A sack lifter's outer arm folds at an elbow until rubber-like buffers on its upright meet the inner arm. This part holds both buffers.

- The upright is a 50 mm square tube, its axis 365 mm from the elbow's axis.
- The inner arm is a beam 60 mm wide, at the same height as this part.
- Buffers: 30 mm across and 30 mm long, each with an M8 stud 20 mm long.
- The elbow must fold at least 145° each way. On the left, valves on the outer arm come close to the inner one, so the fold should end about 3° sooner there.
- An operator who leans on the handle with 200 N, 2.29 m out, presses a buffer with 1.3 kN, 15° to 18° off its axis, since the two arms are not quite parallel at the stops.
- One per machine, 200 a year.

Both buffers lie on one line through the upright, so one bar can hold them, and the push from one side goes straight into the bar and its welds instead of denting a tube wall.

It is a 90 mm length of inch bar, 25.4 mm, in S235, sawn and welded into a 25.5 mm hole through the tube. It sits 10 mm off centre: 30 mm stands out on the left and 10 mm on the right. With 30 mm buffers the elbow then stops at about 162° to the left and 165° to the right, which gives the valves their 3°.

A 6.8 mm hole runs right through and is tapped M8 from both ends, 23 mm deep, so a 20 mm stud seats before it bottoms. Drilling and tapping follow welding, which keeps heat and spatter away from the threads.

The part in FreeCAD (millimetres):

```python
"""Buffer boss. Goes through the upright, and takes a buffer in each end.

The bar lies along z; its middle is the origin, 10 mm left of the upright's axis.
"""

import FreeCAD as App
import Part
from FreeCAD import Vector

BUFFER_THREAD = 8
BUFFER_BOSS_D = 25.4
BUFFER_BOSS_L = 90
BUFFER_TAP_D = 6.8
BUFFER_TAP_L = 23

bottom = Vector(0, 0, -BUFFER_BOSS_L / 2)
boss = Part.makeCylinder(BUFFER_BOSS_D / 2, BUFFER_BOSS_L, bottom)
boss = boss.cut(Part.makeCylinder(BUFFER_TAP_D / 2, BUFFER_BOSS_L, bottom))
for k in (-1, 1):
    end = Vector(0, 0, k * BUFFER_BOSS_L / 2)
    boss = boss.cut(Part.makeCylinder(BUFFER_THREAD / 2, BUFFER_TAP_L, end, Vector(0, 0, -k)))

result = boss
Part.show(result)
```
